Two of a drone's four rotors turn clockwise as seen from ahead. They lift it in hover and pull it along in wing flight. The user fits and removes the propeller by hand.

Requirements, from the motor's flat front face as datum:

- The flat is 16 mm across. A 6 mm stud stands on it, plain for 5.5 mm, then M6 x 1 left-hand up to 13.5 mm.
- An aluminium nut for that stud, 11.6 mm across and knurled at its foot, occupies 7 to 19.5 mm and has to turn with the propeller.
- 9 N of thrust at 9,300 rpm with at most 0.145 N m.
- Still pulling at 25 m/s and 11,000 rpm.
- No more than 240 mm across, for clearance to the wing.
- 10,000 a year, outdoors.

At 25 m/s and 11,000 rpm the aircraft moves 136 mm per turn, so the pitch must be larger than that. I take about 152 mm (6 inches) on a diameter of 229 mm. The blade angle falls from 19 degrees at 70 mm radius to 13 near the tip. Whether it gives 9 N within the torque is to be tested.

Glass-filled nylon makes thin blades stiff and comes out of the mould finished. The blades are widest, 20.5 mm as seen from ahead, at 48 mm radius, and thin from about 3 mm at the root to 1.1 at the tip.

The hub is moulded over the nut's knurled foot, so the blades serve as the handle. With a left-hand thread and clockwise running, the motor's torque draws the hub tight against the face. A 6.2 mm bore centres it on the stud's plain part. The hub's foot has a recess 0.8 mm deep, where the gate's stub can't hold it off the motor.

The model, in build123d:

```python
"""Left hand propeller."""

import math
from bisect import bisect
from functools import cache
from build123d import *

SUB = Mode.SUBTRACT
MOTOR_H = 23.5
HUB_H, HUB_R, HUB_FOOT_R = 11, 9.3, 7.5
HUB_RELIEF = (6.1, 0.8)  # radius and depth of the recess in its foot, which keeps the gate's vestige off the bell
STUD_D = 6
NUT_Z, NUT_H, NUT_R, NUT_DRILL, NUT_THREAD = 30.5, 12.5, 5.8, 9.5, 8
BLADE = [(6, 4.5, -4.5, 14, 3.2), (12, 5.5, -4, 18, 3.2), (20, 8, -5, 25, 3), (32, 11, -7.5, 27, 2.8), (48, 11.5, -9, 24, 2.5),
         (70, 9.3, -8, 19, 2.1), (92, 6, -5.5, 15, 1.7), (108, 3.2, -3, 13, 1.4), (114.3, 1.2, -1.2, 12, 1.1)]
BLADE_Z, BLADE_EDGE = 7.3, 0.9


def tan(angle):
    return math.tan(math.radians(angle))


def even(rows, count, by=2):
    """Rows at even steps of their first columns, on curves that pass through the given ones and never overshoot them."""
    run = [0]
    for a, b in zip(rows, rows[1:]):
        run.append(run[-1] + math.dist(a[:by], b[:by]))
    rates = [[(v - u) / (t - s) for u, v in zip(a, b)] for a, b, s, t in zip(rows, rows[1:], run, run[1:])]
    slopes = [rates[0], *([2 * p * q / (p + q) if p * q > 0 else 0 for p, q in zip(a, b)] for a, b in zip(rates, rates[1:])), rates[-1]]
    out = []
    for i in range(count):
        s = run[-1] * i / (count - 1)
        k = min(bisect(run, s) - 1, len(rows) - 2)
        h = run[k + 1] - run[k]
        t = (s - run[k]) / h
        out.append([(1 + 2 * t) * (1 - t) ** 2 * a + t * (1 - t) ** 2 * h * p + t * t * (3 - 2 * t) * b + t * t * (t - 1) * h * q
                    for a, b, p, q in zip(rows[k], rows[k + 1], slopes[k], slopes[k + 1])])
    return out


def spline(points, closed=False):
    return Edge.make_spline([Vector(p) for p in points], periodic=closed, parameters=list(range(len(points) + closed)))


def peg(at, way, length, d, draft=0):
    """A round boss or hole of diameter d at its start, which narrows by the draft."""
    plane = Plane(at, z_dir=way)
    return Solid.make_cone(d / 2, d / 2 - length * tan(draft), length, plane) if draft else Solid.make_cylinder(d / 2, length, plane)


def turned(profile):
    """A profile of (r, z) points, revolved about z."""
    return Solid.revolve(Face(Wire.make_polygon([(r, 0, z) for r, z in profile])), 360, Axis.Z)


UP = (0, 0, 1)


def blade_section(r, leading, trailing, angle, thickness):
    def spot(c, side):
        y = leading + c * (trailing - leading)
        belly = (thickness - BLADE_EDGE) * 2.6 * (c + 0.02) ** 0.5 * (1 - c) * min(c * 12, 1)
        return r, y, BLADE_Z + y * tan(angle) + side * BLADE_EDGE / 2 + belly * (0.85 if side > 0 else -0.15)

    top, low = ([spot(c, side) for c in (0, 0.1, 0.25, 0.43, 0.62, 0.81, 1)] for side in (1, -1))
    return Wire([spline(top), Edge.make_line(top[-1], low[-1]), spline(low[::-1]), Edge.make_line(low[0], top[0])])


def hub_bore():
    return peg((0, 0, 0), UP, NUT_Z - MOTOR_H, STUD_D + 0.2)


@cache
def moulded_propeller():
    blade, (r, depth) = Solid.make_loft([blade_section(*row) for row in even(BLADE, 20, 1)]), HUB_RELIEF
    with BuildPart() as propeller:
        add(turned([(0, depth), (r - 0.1, depth), (r, 0), (HUB_FOOT_R, 0), (HUB_FOOT_R + 0.2, 3), (HUB_R, 5), (HUB_R, HUB_H - 0.8), (HUB_R - 0.8, HUB_H), (0, HUB_H)]))
        add([blade, blade.rotate(Axis.Z, 180)])
        add(hub_bore(), mode=SUB)
    return propeller.part


def nut_in_hub():
    """The room that the nut takes, with its bore plugged."""
    with BuildPart() as room:
        add(make_spinner_nut())
        add([peg((0, 0, 0), UP, NUT_DRILL, STUD_D + 0.4), peg((0, 0, 0), UP, NUT_H - 1.2, STUD_D - 0.6)])
    return room.part.moved(Pos(0, 0, NUT_Z - MOTOR_H))


@cache
def make_right_hand_propeller():
    """Moulded over its knurled nut: it is spun on by the blades, and the motor's torque draws it tight against the bell."""
    with BuildPart() as propeller:
        add(moulded_propeller())
        add(nut_in_hub(), mode=SUB)
    return propeller.part


def make_spinner_nut():
    """M6 x 1 in either hand."""
    with BuildPart() as nut:
        with BuildSketch(Plane.XZ):
            with BuildLine():
                Polyline((0, NUT_H), (0, NUT_DRILL + 2.5 / tan(59)), (2.5, NUT_DRILL), (2.5, NUT_THREAD), (STUD_D / 2, NUT_THREAD), (STUD_D / 2, 0),
                         (NUT_R - 0.3, 0), (NUT_R, 0.3), (NUT_R, NUT_H - NUT_R))
                RadiusArc((NUT_R, NUT_H - NUT_R), (0, NUT_H), -NUT_R)
            make_face()
        revolve()
    return nut.part


result = make_right_hand_propeller().mirror(Plane.XZ)
```
